- Anchors the fixed end of a balancing spring in a microscope arm. The same pin serves in two places, so 4,000 are needed a year.
- Place A: between two 3 mm plates, inner faces 54 mm apart, a 6.4 mm hole in each.
- Place B: between two 3 mm cheeks, also 54 mm apart, a 6.4 mm hole in one only. Here the pin also passes through a 10 mm thick plate against each cheek, with 10.1 mm holes.
- Spring hooks, at mid-length: A, 2.2 mm wire, 9.6 mm inside; B, 2.8 mm wire, 14.4 mm inside.
- Pull: up to 280 N across the pin. Its direction swings as the arm moves.
- Dry workshop air.

The smaller hook settles the shape. It is 9.6 mm inside, and the plates in place B want a 10 mm pin, which that hook can't take. So the pin is 10 mm at its ends and turned down to 6 mm over the middle 18 mm. The shoulders also keep the hook from wandering towards a plate.

The waist is the weakest section. Taking the whole 54 mm as a free span, 280 N x 54 / 4 = 3,780 Nmm, and over 21.2 mm³ that gives 178 MPa. Free-cutting steel carries this and turns quickly from bar.

Each end is tapped M6, 13.5 mm deep, so the pin is held by ordinary screws: two in place A, where it ties the plates together at 54 mm, and one in place B. Both ends are alike, and it can't be fitted the wrong way round. Zinc plating protects it.

The model, in FreeCAD:

```python
"""Spring pin."""

import FreeCAD as App
import Part
from FreeCAD import Vector

PITCH = {2: 0.4, 3: 0.5, 4: 0.7, 5: 0.8, 6: 1, 8: 1.25, 10: 1.5, 12: 1.75}
LINK_W = 50
BOLT = 6
FLANGE_T = 2
GAP = LINK_W + 2 * FLANGE_T
INNER = GAP / 2
PIN_D = 10
WAIST_D = 6
PIN_TAP = (BOLT, 13.5)

pin = Part.makeCylinder(PIN_D / 2, INNER - 9, Vector(0, 0, -INNER)).multiFuse([
    Part.makeCylinder(WAIST_D / 2, 18, Vector(0, 0, -9)),
    Part.makeCylinder(PIN_D / 2, INNER - 9, Vector(0, 0, 9)),
])
rims = [e for e in pin.Edges if abs(e.CenterOfMass.z) > INNER - 0.01]
pin = pin.makeChamfer(0.4, rims)

d, depth = PIN_TAP
for end in (-1, 1):
    face = Vector(0, 0, end * INNER)
    inward = Vector(0, 0, -end)
    pin = pin.cut(Part.makeCylinder(d / 2, depth, face, inward))
    pin = pin.cut(
        Part.makeCylinder((d - PITCH[d]) / 2, depth + 2 * PITCH[d], face, inward)
    )

result = pin
Part.show(result)
```
